- Holds a sheet deck down on the base of a bench robot, yet lets it go without tools once the deck is drawn back 10 mm.
- Above: the underside of the deck, with an M3 stud standing 8.5 mm out of it.
- Round it: a keyhole in an aluminium ledge directly under the deck. The round end is 8.6 mm across, the slot 5.4 mm wide, and their centres lie 10 mm apart.
- The ledge is 6.0 mm thick at the outer pegs and 5.7 mm at the inner ones, both with extrusion tolerance. The outer one is also powder coated.
- Load: the deck weighs 1.2 kg and rests on the ledge. With the robot turned over for service, one peg may have to carry it all, 12 N.
- Dry room, hands and cleaning cloths.
- 4,000 a year.

The peg has to drop through 8.6 mm, slide along 5.4 mm and then not lift out. That makes it a headed pin: a 5 mm neck with 0.2 mm of play a side in the slot, and an 8 mm head that passes the round end with 0.3 mm a side.

The neck is 6.6 mm long. Under the thicker ledge that leaves 0.6 mm for paint and extrusion tolerance, and 0.9 mm under the thinner one, so one peg serves both. The head's upper edge has a 0.5 mm chamfer, which leads it under the ledge if the deck is held a little high.

The head is 2.5 mm thick, ample for 12 N. An M3 thread runs right through the 9.1 mm length, so the 8.5 mm stud never bottoms and the peg seats against the deck.

It is round all over, so it is turned from bar. Stainless 303 cuts freely and needs no coating that sliding would wear off.

The model, in FreeCAD:

```python
"""Deck peg."""

import FreeCAD as App
import Part
from FreeCAD import Vector

PEG_NECK, PEG_HEAD = (5, 6.6), (8, 2.5)  # across, long; the head passes under the coated ledge
PEG_L = PEG_NECK[1] + PEG_HEAD[1]
DECK_PEG = [(PEG_NECK[0] / 2 - 0.2, PEG_L), (PEG_NECK[0] / 2, PEG_L - 0.2), (PEG_NECK[0] / 2, PEG_HEAD[1]), (PEG_HEAD[0] / 2 - 0.5, PEG_HEAD[1]), (PEG_HEAD[0] / 2, PEG_HEAD[1] - 0.5), (PEG_HEAD[0] / 2, 0)]


def turned(profile):
    """Revolves a profile of (radius, z) about z."""
    points = [Vector(r, 0, z) for r, z in profile]
    face = Part.Face(Part.makePolygon(points + points[:1]))
    return face.revolve(Vector(0, 0, 0), Vector(0, 0, 1), 360)


def make_deck_peg():  # on a flush stud, with thread locker
    peg = turned([(0, PEG_L), *DECK_PEG, (0, 0)])
    # A thread stands at its major diameter
    return peg.cut(Part.makeCylinder(3 / 2, PEG_L))


result = make_deck_peg()
Part.show(result)
```
